- Two lugs hang under each corner of a moving frame and hold the pin of a rod end between them.
- Datum: pin axis, at the rod end's middle.
- Pin: 29.95 mm in diameter. From outside, a washer's 29.8 mm pilot enters the same hole by 5 mm.
- Inner face: 32.5 mm from the middle, against a 36 mm spacer with 0.3 mm chamfers.
- Frame: flat underside 54 mm above the axis; two M10 bolts from above, 40 mm to each side of the axis and 42.5 mm from the middle. Nuts go on from below.
- A screw along the pin clamps the whole stack with 22 kN.
- Load per lug: 2.2 kN from the rod end, pushing up and as much as 43° outward, and up to 1.8 kN along the pin.
- Indoors. 240 a year.

The lug has one outline through its whole thickness, so it is cut from 20 mm S355 by laser. Eye and seat are then machined, because both lugs must line up on one pin and still lie flat under the frame.

The eye is bored to 30 mm for the 29.95 mm pin, with 0.5 mm chamfers, and at least 11 mm of steel stays round it. Between the eye's chamfer and the spacer's, about 230 mm² bear the clamping force, so 22 kN gives some 95 N/mm².

The upper part is 103 mm long, which puts the bolts 80 mm apart with 11.5 mm beyond each. At the steepest push 2.2 kN x sin 43° x 54 mm = 81 N m tries to tip the lug; over 80 mm that is only 1.0 kN on a bolt. The load along the pin weighs more: 1.8 kN x 54 mm = 97 N m tips the lug across its 20 mm seat, whose edge is 10 mm from the bolts, so up to 4.9 kN comes on each. An M10 of grade 8.8, tightened to some 25 kN, holds that, and the plate bends with less than 20 N/mm². The bolt holes run 41 mm down through the shoulders, so the nuts sit beside the boss, where a spanner reaches them.

CAD program (FreeCAD, mm):

```python
"""Clevis lug. The pin's axis is z, and y points up to the frame; z = 0 is the inner face, 32.5 from the rod end's middle."""

import math

import FreeCAD as App
import Part
from FreeCAD import Vector

SHEET = 4
CLEAR = {3: 3.4, 4: 4.5, 5: 5.5, 6: 6.6, 8: 9, 10: 11, 12: 13.5}
LEAD_IN = 0.5
ROD_BORE = 30
BEAM_Z = 4
BEAM_H = 64
PAD_T = 10
UNDER_Z = BEAM_Z + BEAM_H - SHEET - PAD_T
LUG_T = 20
LUG_L = 103
LUG_EAR = 13
LUG_BOSS = 26
LUG_BOLT = 40


def left_right(half):
    return [*half, *((-x, y, *r) for x, y, *r in reversed(half) if abs(x) > 1e-6)]


def outline(corners):
    """A polygon of (x, y) and (x, y, radius) corners."""
    points = [Vector(c[0], c[1], 0) for c in corners]
    paths = []
    for i, (x, y, *radius) in enumerate(corners):
        p = points[i]
        if not radius:
            paths.append([p])
            continue
        r = radius[0]
        u = (points[i - 1] - p).normalize()
        v = (points[(i + 1) % len(points)] - p).normalize()
        half_angle = u.getAngle(v) / 2
        setback = r / math.tan(half_angle)
        middle = (u + v).normalize() * (r / math.sin(half_angle) - r)
        paths.append([p + u * setback, p + middle, p + v * setback])
    edges = []
    for i, path in enumerate(paths):
        edges.append(Part.LineSegment(paths[i - 1][-1], path[0]).toShape())
        if len(path) == 3:
            edges.append(Part.Arc(*path).toShape())
    return Part.Face(Part.Wire(edges))


drilled = True

lug = outline(left_right([(LUG_BOSS, -LUG_BOSS, 20), (LUG_BOSS, LUG_EAR, 3), (LUG_L / 2, LUG_EAR, 1), (LUG_L / 2, UNDER_Z)])).extrude(Vector(0, 0, LUG_T))
lug = lug.cut(Part.makeCylinder(ROD_BORE / 2, LUG_T))
if drilled:
    lug = lug.makeChamfer(LEAD_IN, [e for e in lug.Edges if len(e.Vertexes) == 1])
    for x, z in left_right([(LUG_BOLT, LUG_T / 2)]):
        lug = lug.cut(Part.makeCylinder(CLEAR[10] / 2, UNDER_Z - LUG_EAR, Vector(x, UNDER_Z, z), Vector(0, -1, 0)))

result = lug
Part.show(result)
```
